Front half of a drone's tilting camera head: it has to centre the lens, carry its clear cover and close the shell. Positions in mm from the tilt axis at mid-width: x sideways, y up, z forward.
- Rear shell: rim at z 3, 18.9 wide, from y −9.7 to 11.4. It has 1.6 holes at (±6.7, 0), each with a 3.3 recess 0.8 deep; 1.4 mm thread-forming screws come through and reach z 6.2.
- Camera: lens barrel 7 across, its front at z 9.9.
- Clear cover: 13 across, 0.8 thick at the edge, its dome 1.9 high. It mustn't be the first thing to touch a wall.
- Walls beside the head: at least 9.65 from the middle.
- The 5 g head may see 100 g in a landing, or 5 N.
- No stray reflections round the lens.
- Needed: 100,000 a year.

I mould it in black ABS, which keeps reflections down without paint and holds thread-forming screws. Most walls are about 1.15 mm, and the whole shape leaves the mould along the lens axis. Left solid, the ring round the clear cover would be about 2.5 mm thick, and up to 3.3 mm at the crest, so it would sink and cool slowly. The round hollow behind it is therefore 16.5 mm wide, and runs on to z 11.5 as a groove 0.8 mm wide, from radius 7.3 to 8.1, in two arcs that stop short of the bosses. That leaves 0.7 to 1.1 mm on either side of the groove, but up to 2.2 mm at the crest. At each boss about 4 mm of the ring stays 2.5 mm thick. There and at the crest it may still sink a little.

A 7.2 mm hole leaves the barrel 0.1 mm all round and so centres it. In front of it, at z 10.4, is a 13.2 mm seat for the clear cover. The dome then ends at z 12.3, and the round hood at z 12.6, so a wall meets the hood first. A raised crest sits on top of the hood, and a petal about 10 mm wide runs on to z 13.9 below.

Two bosses, 3.1 mm across, enter the recesses in the rear shell and line up the halves. Their pilot holes are 1.12 mm wide and end at z 7.2, 1 mm beyond the screws' tips. A short rib ties each boss to the side wall. In a hard landing each screw holds about 2.5 N.

The part in CadQuery (millimetres):

```python
"""Camera hood."""

import math
import cadquery as cq

DRAFT = 1
LEAD_IN = 0.3
SMALL_SCREW = 1.4
PILOT, BOSS = 0.8, 2.2  # as parts of the thread's diameter
HEAD_X, DRUM_R, HEAD_SPLIT, HEAD_TOP = 9.45, 9.7, 3, 11.4
HOOD_R, HOOD_FRONT, LENS_D, LENS_SEAT = 9.2, 12.6, 13, 10.4
PETAL_W = 10.6
HEAD_SCREW_X, HEAD_SCREW_SEAT = 6.7, 1.2
MODULE_LENS_D = 7


def pin(at, d, z0, z1, lean=DRAFT):
    """A boss or a cored hole, d across at z0 and narrowing toward z1."""
    high, foot = z1 - z0, cq.Vector(*at, z0)
    if lean:
        solid = cq.Solid.makeCone(d / 2, d / 2 - high * math.tan(math.radians(lean)), high, foot)
    else:
        solid = cq.Solid.makeCylinder(d / 2, high, foot)
    return cq.Workplane(obj=solid)


def bore(at, d, z0, z1, lean=0):
    """A cored hole with a lead-in at its mouth, z0."""
    return pin(at, d, z0, z1, lean).union(pin(at, d + 2 * LEAD_IN, z0, z0 + LEAD_IN + 0.1, 45))


def turned(profile, arc=360, start=0):
    """A profile of (r, z) turned about z."""
    return (
        cq.Workplane("XZ")
        .polyline(profile)
        .close()
        .revolve(arc, (0, 0, 0), (0, 1, 0))
        .rotate((0, 0, 0), (0, 0, 1), start)
    )


def across(points):
    """A side view in (y, z), drawn across the whole head."""
    return cq.Workplane("YZ").polyline(points).close().extrude(12, both=True)


def head(wall):
    """The head's drafted block, set in by wall."""
    plan = (
        cq.Sketch()
        .rect(2 * (HEAD_X - wall), HEAD_TOP + DRUM_R - 2 * wall)
        .vertices()
        .fillet(1.4 - wall)
    )
    return (
        cq.Workplane("XY", origin=(0, (HEAD_TOP - DRUM_R) / 2, HEAD_SPLIT))
        .placeSketch(plan)
        .extrude(10 - HEAD_SPLIT, taper=DRAFT)
    )


def make_boss():
    """A screw boss with a rib to the side wall."""
    rib_top = LENS_SEAT - 1.3
    rib_high = rib_top - HEAD_SPLIT
    spread = 2 * rib_high * math.tan(math.radians(0.5))
    x0, x1 = HEAD_SCREW_X + 1, HEAD_X - 0.7
    # the rib is widest at its top, and is drawn from there down
    rib = (
        cq.Workplane(cq.Plane(((x0 + x1) / 2, 0, rib_top), (1, 0, 0), (0, 0, -1)))
        .rect(x1 - x0 + spread, 1.2 + spread)
        .extrude(rib_high, taper=0.5)
    )
    return (
        pin((HEAD_SCREW_X, 0), BOSS * SMALL_SCREW, HEAD_SCREW_SEAT + 1, LENS_SEAT - 0.5, -0.5)
        .union(rib)
        .cut(bore((HEAD_SCREW_X, 0), PILOT * SMALL_SCREW, HEAD_SCREW_SEAT + 1, 7.2))
    )


def make_camera_hood():
    outer = [(-DRUM_R - 1, HEAD_SPLIT), (HEAD_TOP + 0.3, HEAD_SPLIT), (9.7, 8.6), (6, 9.6), (-6, 9.6), (-DRUM_R - 0.6, 6.6)]
    inner = [(-DRUM_R, HEAD_SPLIT), (10.4, HEAD_SPLIT), (8.8, 7.6), (5.7, 8.4), (-5.6, 8.4), (-DRUM_R, 5.5)]
    petal = 2 * math.degrees(math.asin(PETAL_W / 2 / HOOD_R))
    boss = make_boss()

    hood = (
        head(0)
        .intersect(across(outer))
        .union(pin((0, 0), 2 * HOOD_R + 0.1, 5, HOOD_FRONT))
        .faces(">Z")
        .edges()
        .fillet(0.4)
    )

    crest = [(8, 5), (10.9, 5), (HOOD_R + 0.5, HOOD_FRONT - 0.9), (8, HOOD_FRONT - 0.9)]
    hood = hood.union(turned(crest, petal, 90 - petal / 2))  # raised crest
    chin = [(7.2, HOOD_FRONT - 1), (HOOD_R - 0.3, HOOD_FRONT - 1), (HOOD_R - 0.4, HOOD_FRONT + 1.3), (7.5, HOOD_FRONT + 1.3)]
    hood = hood.union(turned(chin, petal, -90 - petal / 2))  # chin petal

    hood = hood.cut(head(1.15).intersect(across(inner)))
    hood = hood.cut(pin((0, 0), 2 * HOOD_R - 1.9, HEAD_SPLIT, LENS_SEAT - 1))

    groove = [(7.3, LENS_SEAT - 1.1), (8.1, LENS_SEAT - 1.1), (8.06, HOOD_FRONT - 1.1), (7.34, HOOD_FRONT - 1.1)]
    for start in (15, 195):
        hood = hood.cut(turned(groove, 150, start))  # cores the ring round the clear cover, except at the bosses

    return (
        hood.union(boss)
        .union(boss.rotate((0, 0, 0), (0, 0, 1), 180))
        .cut(pin((0, 0), LENS_D + 0.2, LENS_SEAT, HOOD_FRONT, -3))
        .cut(pin((0, 0), MODULE_LENS_D + 0.2, LENS_SEAT - 1, LENS_SEAT, 0))
    )


result = make_camera_hood()
```
